The knife of a folding corkscrew is thinner than the slot it turns in. We need a piece for each side to keep it central and to carry the pivot.

Datum: the inner face of the handle's wall, on the pivot axis. The wall is 1.5 mm thick with a 4.5 mm hole. The slot is 4.1 mm wide and the knife 1.5 mm. A 2.8 mm rivet runs through and pushes on each wall with 200 N, 265 N at worst. A spring crosses the slot 3.5 mm from the axis and must not be touched. Outside the wall a friction washer, 6 mm across, presses inward; it must bear on the wall and not on your piece.

It goes in from inside the slot. The knife turns against it, sometimes wet. Two per tool: 600,000 a year.

A flanged bush does both jobs. Brass C260 runs well against steel without grease and is soft enough to cold-head and pierce, the cheap way to 600,000 pieces.

The flange is 1.3 mm thick, (4.1 − 1.5) / 2, so two of them and the knife fill the slot. The washers then press on a solid stack and cannot squeeze the walls together. The flange is 6.5 mm across, so it clears the spring by 0.25 mm.

The neck is 4.4 mm in the 4.5 mm hole and 1.4 mm long. It ends 0.1 mm inside the wall's outer face, out of the washer's reach. At 265 N it bears 265 / (4.4 × 1.4) = 43 MPa on the wall, which the brass carries. The bore is 2.9 mm, and rounded edges help the neck into its hole.

The model, in FreeCAD:

```python
"""Bush."""

import FreeCAD as App
import Part
from FreeCAD import Vector

HOLE_D = 2.9
FLANGE_D = 6.5
BUSH_D = 4.4
BUSH_L = 1.4
SLOT_W = 4.1
BLADE_T = 1.5
FLANGE_L = (SLOT_W - BLADE_T) / 2  # the bushes fill the slot, so that the wave washers press on a solid stack


def edges_at(shape, z):
    return [e for e in shape.Edges if all(abs(v.Z - z) < 1e-6 for v in e.Vertexes)]


flange = Part.makeCylinder(FLANGE_D / 2, FLANGE_L, Vector(0, 0, -FLANGE_L))
flange = flange.makeFillet(0.3, edges_at(flange, -FLANGE_L))
flange = flange.makeFillet(0.2, edges_at(flange, 0))

bush = Part.makeCylinder(BUSH_D / 2, BUSH_L)
bush = bush.makeFillet(0.2, edges_at(bush, BUSH_L))

hole = Part.makeCylinder(HOLE_D / 2, FLANGE_L + BUSH_L + 2, Vector(0, 0, -FLANGE_L - 1))
bush = flange.fuse(bush).cut(hole)

result = bush
Part.show(result)
```
